- Lets an electrician free an interlocked door: pushed with a thin tool, it swings a latch plate aside.
- Datum: door face; heights outward positive, all on the pin's axis.
- Guide: a 5.2 mm bore in the bezel from 4.4 to 12, which the pin must close flush and seal to IP65 with a 3.5 × 1 mm O-ring.
- Door sheet from 0 to −1, with a 10.6 mm hole for the pin.
- Latch plate from −1.2 to −4.2, with a 10.6 mm eye set 2.55 mm off the axis. It must be moved 2.25 mm and resists with about 6 N.
- Behind it: a cup with a 5.7 mm bore and its floor at −13.4. Its mouth is countersunk at 35° to the axis, from 8.9 mm across at −4.4. It also seats a return spring, 3.5 mm outside, 16 mm long at rest.
- Stroke 5.2 mm, stopped at both ends.
- Hosed daily. 4,000 a year.

A push along the axis must become a sideways move, which a cone does in one piece. The pin is turned from 303 stainless bar, which cuts freely and stands the hosing.

At rest a 5.5 mm spigot stands in the latch's eye. Above it a cone at 35° to the axis widens to 10 mm, so pressing the pin moves the eye by (10 − 5.5) / 2 = 2.25 mm. The 10 mm collar also stops the pin against the bezel.

The 5 mm stem ends flush at 12 mm. Its O-ring groove is 3.7 mm across, which leaves 0.75 mm to the bore and squeezes the 1 mm cord by 25%. Fully pressed, the groove is still inside the bore by 0.3 mm.

The spigot ends at −8.2 mm, so it meets the cup's floor after 5.2 mm. A 3.8 mm blind bore takes the spring, which gets its 16 mm of length without making the mechanism deeper.

The part in build123d (millimetres):

```python
"""Release pin."""

from math import radians, tan
from build123d import *

SHEET = 1  # thickness of the door's sheet
BEZEL_H = 12
TOOL_X = -10
TOOL_Y = 13.5
PLUNGER_X = 19
SLIDER_Z = -SHEET - 0.2
RELEASE_AT, PADLOCK_AT = (TOOL_Y, -TOOL_X), (PLUNGER_X, 0)  # where this pin and a like one for the padlock sit on the door; here they only look up the cone
CONES = {RELEASE_AT: 10, PADLOCK_AT: 8.3}
CONE_TOP = 4.4
CONE_ANGLE = 35
RELEASE_D, GROOVE_D, GROOVE_Z, GROOVE_W = 5, 3.7, 9.9, 1.5
SPIGOT_D, SPIGOT_TIP, SPIGOT_BORE, SPIGOT_SEAT = 5.5, -8.2, 3.8, 2.6
BORE_TIP = SPIGOT_SEAT + 0.3 * SPIGOT_BORE


def post(d, z0, z1, at=((0, 0),), taper=0, mode=Mode.ADD):
    """Round bosses or holes from z0 to z1, which narrow on the way by the taper."""
    r, h = d / 2, abs(z1 - z0)
    planes = [Plane((x, y, z0), x_dir=(1, 0, 0), z_dir=(0, 0, z1 - z0)) for x, y in at]
    add([Solid.make_cone(r, r - h * tan(radians(taper)), h, plane) if taper else Solid.make_cylinder(r, h, plane) for plane in planes], mode=mode)


def cone_rim(cone):
    return SLIDER_Z + (cone - SPIGOT_D) / 2 / tan(radians(CONE_ANGLE))


cone = CONES[RELEASE_AT]

with BuildPart() as p:
    with BuildSketch(Plane.XZ):
        Polygon((0, BORE_TIP), (SPIGOT_BORE / 2, SPIGOT_SEAT), (SPIGOT_BORE / 2, SPIGOT_TIP), (SPIGOT_D / 2, SPIGOT_TIP), (SPIGOT_D / 2, SLIDER_Z),
                (cone / 2, cone_rim(cone)), (cone / 2, CONE_TOP), (0, CONE_TOP), align=None)
    revolve()
    post(RELEASE_D, CONE_TOP, GROOVE_Z)
    post(GROOVE_D, GROOVE_Z, GROOVE_Z + GROOVE_W)
    post(RELEASE_D, GROOVE_Z + GROOVE_W, BEZEL_H)

result = p.part
```
